- Carries the gyro board of a model aircraft and keeps it square to the airframe.
- Datum: the board's centre, x and y along its sides.
- Board: 25 x 35 x 1.6 mm, corners 1.5 mm, with two 2.5 mm holes at (-9, 14) and (9, -3). It is fixed with 2.2 x 6.5 mm tapping screws.
- Solder joints hang up to 3 mm below the board.
- Plugs are pushed down by thumb along a row at y -12.5.
- The base is taped to a flat foam floor, with 34 x 42 mm free. Cable openings cut two corners of that area: one beyond x 8, up to y -11, and one beyond x 10, from y 19.5.
- Dry bay, some motor vibration.
- One per aircraft, 5,000 a year.

A flat underside gives the tape its full area, but for about 2% where a corner lies over the larger cable opening, so the base is a shallow tray, 28 x 38 mm, moulded in ABS. Floor and walls are 1.2 mm thick with 1 degree of draft, and 0.3 mm is left round the board.

The board stands 5.1 mm above the underside. That leaves 3.9 mm over the floor for the solder joints.

Two bosses take the screws in 1.8 mm pilots. Past the board the screws reach 4.9 mm, so they stop short of the tape. The screws alone would let the board tip when a plug is pushed in, since both holes lie well away from the plug row. Three ledges at the walls therefore carry its edges at the same height, one of them in the middle of the short side beside the plugs. The rim ends just below the board's top, clear of the plugs.

The part in FreeCAD (millimetres):

```python
"""Stabiliser base."""

import math

import FreeCAD as App
import Part
from FreeCAD import Vector

BOSS_D = 4.6
SCREW_PILOT = 1.8
GYRO_BOARD = (25, 35)
BOARD_R = 1.5
GYRO_SCREWS = [(-9, 14), (9, -3)]
TRAY_WALL, TRAY_GAP, TRAY_H, TRAY_BOSS_H = 1.2, 0.3, 6.3, 5.1
HEADER_STEP = 4
DRAFT = math.tan(math.radians(1))


def rounded_rectangle(width, length, radius, z, inset=0):
    """Wire of a rectangle with round corners, centred on the z axis."""
    x, y = width / 2 - radius, length / 2 - radius
    centres = [Vector(x, y, z), Vector(-x, y, z), Vector(-x, -y, z), Vector(x, -y, z)]
    arcs = [
        Part.makeCircle(radius - inset, centre, Vector(0, 0, 1), 90 * i, 90 * (i + 1))
        for i, centre in enumerate(centres)
    ]
    edges = []
    for i, arc in enumerate(arcs):
        following = arcs[(i + 1) % 4]
        start = arc.valueAt(arc.LastParameter)
        end = following.valueAt(following.FirstParameter)
        edges += [arc, Part.makeLine(start, end)]
    return Part.Wire(edges)


def drafted_post(x, y, radius):
    """Round post from the base up to the board."""
    return Part.makeCone(radius, radius - TRAY_BOSS_H * DRAFT, TRAY_BOSS_H, Vector(x, y, 0))


room = [size + 2 * TRAY_GAP for size in GYRO_BOARD]
outside = [size + 2 * TRAY_WALL for size in room]
outside_r = BOARD_R + TRAY_GAP + TRAY_WALL
tray = Part.makeLoft([
    rounded_rectangle(*outside, outside_r, 0),
    rounded_rectangle(*outside, outside_r, TRAY_H, TRAY_H * DRAFT),
], True, True)
pocket = Part.makeLoft([
    rounded_rectangle(*room, BOARD_R + TRAY_GAP, TRAY_WALL, (TRAY_H - TRAY_WALL) * DRAFT),
    rounded_rectangle(*room, BOARD_R + TRAY_GAP, TRAY_H),
], True, True)
tray = tray.cut(pocket)

# ledges under the board's edges, each with its seam turned into the wall
posts = []
for x, y, angle in (
    (-room[0] / 2, -HEADER_STEP, 180),
    (room[0] / 2, GYRO_SCREWS[0][1], 0),
    (0, -room[1] / 2, -90),
):
    ledge = drafted_post(x, y, TRAY_WALL - 0.1)
    posts.append(ledge.rotated(Vector(x, y, 0), Vector(0, 0, 1), angle))
posts += [drafted_post(x, y, BOSS_D / 2 + 0.1) for x, y in GYRO_SCREWS]
tray = tray.multiFuse(posts).removeSplitter()

# all edges of the tray's floor
floor_edges = [e for e in tray.Edges if all(abs(v.Z - TRAY_WALL) < 1e-4 for v in e.Vertexes)]
tray = tray.makeFillet(TRAY_WALL / 3, floor_edges)

for x, y in GYRO_SCREWS:
    tray = tray.cut(Part.makeCylinder(SCREW_PILOT / 2, TRAY_BOSS_H, Vector(x, y, 0)))

result = tray
Part.show(result)
```
